Aluminium tubes span the frame of a towed underwater sled. This part closes each tube end and gives it a thread, so that the tube can be bolted to an end plate.

Datum: this part's outer end, on the tube's axis. It meets the plate, or stands 0.3 mm off it where the tube has to move.
- Tube: 20 mm outside, 14 mm bore, ending 4.15 mm from the datum, with a 4.2 mm cross hole right through at 23 mm.
- On some tubes a plastic socket of 19.9 mm bore is pressed over this end.
- An M6 bolt or knob enters through the plate, up to 13.4 mm deep.
- The plate is painted aluminium, with a zinc anode that guards it where the paint is chafed.
- Axial load: 1.3 kN either way.
- The tube's bare bore must stay dry at 300 m (3.0 MPa).
- The part must not corrode, or make the aluminium corrode. Knobs are screwed in and out often.
- 320 a year.

A thread that is used often in seawater calls for 316 stainless, turned from bar. Steel touching aluminium would eat the tube, so the shank is 13.7 mm: that leaves 0.15 mm of epoxy all round in the 14 mm bore. Glass spacer beads, 0.1 mm across, go into the epoxy, so that the shank cannot settle against the bore. The head is 4 mm thick, which leaves the same film between it and the tube's end, and at 19.8 mm it passes inside the socket. Its outer face does meet the aluminium plate; there the paint and the plate's anode guard the aluminium.

The M6 thread is 15.5 mm deep and its tapping hole stops at 18.5 mm. The point of a 118° drill goes 1.5 mm further, to 20.0 mm. The 4.2 mm cross hole at 23 mm starts at 20.9 mm, so 0.9 mm of steel still keeps the two apart and no water path leads inward. A glass-fibre dowel goes through it, so no metal bridges the glue.

At 45 mm overall, about 19 mm of unbroken glue line lies behind the dowel. That length alone would carry 1,300 N at 1,300/(π × 13.7 × 19) = 1.6 MPa.

CAD program (CadQuery, mm):

```python
"""Tube insert. Bonded in a jig that sets the tube's length, and dowelled while the epoxy is wet. No metal joins the steel to the tube, and no passage leads into the bore."""

import cadquery as cq

PITCH = {2: 0.4, 2.5: 0.45, 3: 0.5, 4: 0.7, 5: 0.8, 6: 1, 8: 1.25}
TAP_DRILL = {2: 1.6, 2.5: 2.05, 3: 2.5, 4: 3.3, 5: 4.2, 6: 5, 8: 6.8}
PILOT_PITCHES = 3  # a blind tapping hole goes this far past its thread
INSERT_D, INSERT_L, INSERT_THREAD, INSERT_HEAD, INSERT_HEAD_L = 13.7, 45, 15.5, 19.8, 4
PIN_HOLE = 4.2
PIN_AT = 23
EDGE = 0.5


def pilot_depth(size, thread):
    return thread + PILOT_PITCHES * PITCH[size]


INSERT_SECTION = [
    (0, 0), (INSERT_HEAD / 2 - 2 * EDGE, 0), (INSERT_HEAD / 2, -2 * EDGE), (INSERT_HEAD / 2, -INSERT_HEAD_L), (INSERT_D / 2, -INSERT_HEAD_L),
    (INSERT_D / 2, 2 * EDGE - INSERT_L), (INSERT_D / 2 - 2 * EDGE, -INSERT_L), (0, -INSERT_L)]

pin_hole = cq.Workplane("XZ").center(0, -PIN_AT).circle(PIN_HOLE / 2).extrude(INSERT_D, both=True)

result = (
    cq.Workplane("XZ")
    .polyline(INSERT_SECTION)
    .close()
    .revolve(360, (0, 0, 0), (0, 1, 0))
    .faces(">Z")
    .workplane(origin=(0, 0, 0))
    .cboreHole(TAP_DRILL[6], 6, INSERT_THREAD, depth=pilot_depth(6, INSERT_THREAD))
    .cut(pin_hole)
)
```
